In the larger joints of a robot arm a frameless motor sits behind the gear. This part holds its stator in line with the gear and spaces the rear cap.

Heights run backward from the gear's flat rear face:

- The gear has a hollow spigot 49.97 mm across, 47.5 mm inside and 1.5 mm long, and three M2 threads on a 55.2 mm circle at 15, 135 and 260°, counterclockwise seen from the front. Long screws run from the rear cap into them.
- The stator's iron is 51.95 mm across and 16 mm long, with its front at 3 mm. Its windings reach 2.5 mm further at each end and are 46.5 mm across.
- The rear cap has a hollow spigot 51.97 mm across, 47.5 mm inside and 1.5 mm long. Its seat must lie at 22 mm.
- The link round it all is bored to 59.2 mm.
- The stator pushes back with up to 0.8 N m, and its heat has to get out.
- The iron's length varies from batch to batch.
- 600 a year.

This is a sleeve whose two ends and bore must be true to each other, so I turn it from 6061 tube. Aluminium carries the winding's heat outward and is light.

The main bore is 52 mm. It takes the stator with 0.05 mm for adhesive, and the rear cap's spigot as well. It stops 3 mm short of the gear at a 1 mm shoulder, and the stator is pushed against that. Only the front of the iron is located, so a shorter stack does no harm, and a longer one has 0.5 mm before its rear windings touch the cap. Ahead of the shoulder the bore is 50 mm, which fits the gear's spigot and clears the windings.

Outside, the sleeve is 58.8 mm across, leaving 0.2 mm to the link all round. The 3.4 mm wall has to hold the three 2.2 mm screw holes, with 0.5 mm of metal inside them and 0.7 mm outside. That is thin, but the screws press the sleeve on its ends and don't load the hole walls. The holes are drilled in a jig.

The model, in CadQuery:

```python
"""Motor housing 20. The stator is bonded into it against its shoulder, so the iron may be shorter, or longer by less than 0.5 mm.

z runs forward, and z = 0 is the seam between the links. The gear's flat rear face lies at z = -7.6, and the rear cap's seat at z = -29.6.
"""

import math
import cadquery as cq

LEAD_IN = 0.3
EDGE_CHAMFER = 0.2

cup_length = 26
gear_length = 22.5  # ahead of the seam
stator_d = 52
motor_length = 21
tie_angles = (15, 135, 260)  # uneven, so that housing and cap go on one way only
tie_hole_d = 2.2

TEETH_FRONT = 1.3
CUP_ROOM = 0.8
POT_FLOOR = 2
HOUSING_WALL = 3.4
STATOR_SHOULDER = 1
WINDING_GAP = 0.5
END_TURNS = 2.5

cup_rim = gear_length - TEETH_FRONT
cup_floor = cup_rim - cup_length
seat_length = POT_FLOOR + CUP_ROOM - cup_floor
body_d = stator_d + 2 * HOUSING_WALL
cap_front = -seat_length - motor_length - 2 * WINDING_GAP
tie_circle = stator_d + 3.2

front = -seat_length
pilot = stator_d - 2 * STATOR_SHOULDER
stator = front - WINDING_GAP - END_TURNS


def polar(radius, angle):
    return (radius * math.cos(math.radians(angle)), radius * math.sin(math.radians(angle)))


back_plane = cq.Workplane("XY", origin=(0, 0, cap_front))

housing = back_plane.circle(body_d / 2).circle(pilot / 2).extrude(front - cap_front)
housing = housing.cut(back_plane.circle(stator_d / 2).extrude(stator - cap_front))

housing = housing.faces("<Z").edges().chamfer(EDGE_CHAMFER)
housing = housing.faces(">Z").edges(cq.selectors.RadiusNthSelector(-1)).chamfer(EDGE_CHAMFER)
housing = housing.faces(">Z").edges(cq.selectors.RadiusNthSelector(0)).chamfer(LEAD_IN)

tie_holes = (
    back_plane
    .pushPoints([polar(tie_circle / 2, a) for a in tie_angles])
    .circle(tie_hole_d / 2)
    .extrude(front - cap_front)
)

result = housing.cut(tie_holes)
```
